- Blanks off a hydrant's outlet when no hose is fitted. Datum: its front face, which stops 2 mm from the outlet's coupling; depths go outward.
- Rubber face seal: 60 mm across down to 2 mm, 62 mm across from there to its seat at 4 mm, 50 mm bore.
- A loose locking ring turns round the cap and pulls it on. It has a 66.4 mm bore to 7 mm, a shoulder of 59 mm bore to 10.6 mm, and a 65 mm bore to 20 mm.
- The locking ring must stay on when the cap hangs free. A retainer, 64 mm across and 10 mm long with an M52 x 1.5 thread, starts at 11 mm.
- A 1.2 mm wire rope ties the cap to the valve and should turn freely.
- Load: 12 bar of seawater, 3.4 kN in all.
- 1,500 a year.

The cap stands still while the locking ring turns, so its rubber is never scrubbed. Its head is 66 mm across and 7 mm long, and the ring's shoulder pulls on the back of it. A 58 mm neck runs on to a step at 11 mm, which stops the retainer and leaves the shoulder 0.4 mm free. The M52 x 1.5 thread behind it has a 3 mm relief.

I sand-cast it in phosphor bronze with the hollow down, and turn the rest from both ends. The hollow saves metal and stays as cast. It ends at 16 mm, which leaves a 5 mm end wall. As a plain disc of 44 mm at 12 bar, that wall sees about 29 MPa.

A 15 mm knob on the end carries a groove 3.5 mm wide and 11 mm across, where the wire loop turns freely. There is no vent, so pressure left behind the cap escapes when it is twisted off.

The part in FreeCAD (millimetres):

```python
"""Cap."""

import math

import FreeCAD as App
import Part
from FreeCAD import Vector

DRAFT = 2
BLEND = 2.5
EDGE = 0.5
RELIEF = 3
RELIEF_UNDER = 2.4
SEAL_D, SEAL_SEAT, SEAL_RIM_D, SEAL_RIM_H = 60, 4, 62, 2
HEAD_D, HEAD_L, CAP_D, CAP_STEP, CAP_M, HOLLOW_D, HOLLOW_L = 66, 7, 58, 11, 52, 44, 16
CAP_L, KNOB_D, KNOB_END, KNOB_R, GROOVE_D, GROOVE_Z, GROOVE_W = 21, 15, 32, 3.5, 11, 23, 3.5
SEAL_GROOVE = [(SEAL_D, 0), (SEAL_D, SEAL_SEAT - SEAL_RIM_H), (SEAL_RIM_D, SEAL_SEAT - SEAL_RIM_H), (SEAL_RIM_D, SEAL_SEAT)]
CAP_HEAD = [(HEAD_D - 2 * EDGE, 0), (HEAD_D, EDGE), (HEAD_D, HEAD_L), (CAP_D, HEAD_L), (CAP_D, CAP_STEP)]
CAP_THREAD = [(CAP_M - RELIEF_UNDER, CAP_STEP), (CAP_M - RELIEF_UNDER, CAP_STEP + RELIEF),
              (CAP_M, CAP_STEP + RELIEF), (CAP_M, CAP_L - 1), (CAP_M - 2, CAP_L)]


def turned(*corners):
    """A solid about z, from the corners (diameter, z) of its section."""
    points = [Vector(d / 2, 0, z) for d, z in corners]
    section = Part.Face(Part.makePolygon(points + points[:1]))
    return section.revolve(Vector(0, 0, 0), Vector(0, 0, 1), 360)


def top_edges(shape):
    """The edges of the highest face."""
    return max(shape.Faces, key=lambda face: face.CenterOfMass.z).Edges


def cap_hollow():  # left as cast
    length = HOLLOW_L + SEAL_SEAT
    end_r = HOLLOW_D / 2 - length * math.tan(math.radians(2 * DRAFT))
    hollow = Part.makeCone(HOLLOW_D / 2, end_r, length, Vector(0, 0, -SEAL_SEAT))
    return hollow.makeFillet(2 * BLEND, top_edges(hollow))


knob = Part.makeCylinder(KNOB_D / 2, KNOB_END - CAP_L, Vector(0, 0, CAP_L))
knob = knob.makeFillet(KNOB_R, top_edges(knob))

groove = Part.makeCylinder(KNOB_D, GROOVE_W, Vector(0, 0, GROOVE_Z)).cut(
    Part.makeCylinder(GROOVE_D / 2, GROOVE_W, Vector(0, 0, GROOVE_Z))
)

cap = (
    turned((0, SEAL_SEAT), *SEAL_GROOVE[::-1], *CAP_HEAD, *CAP_THREAD, (0, CAP_L))
    .cut(cap_hollow())
    .fuse(knob)
    .cut(groove)
    .removeSplitter()
)

result = cap
Part.show(result)
```
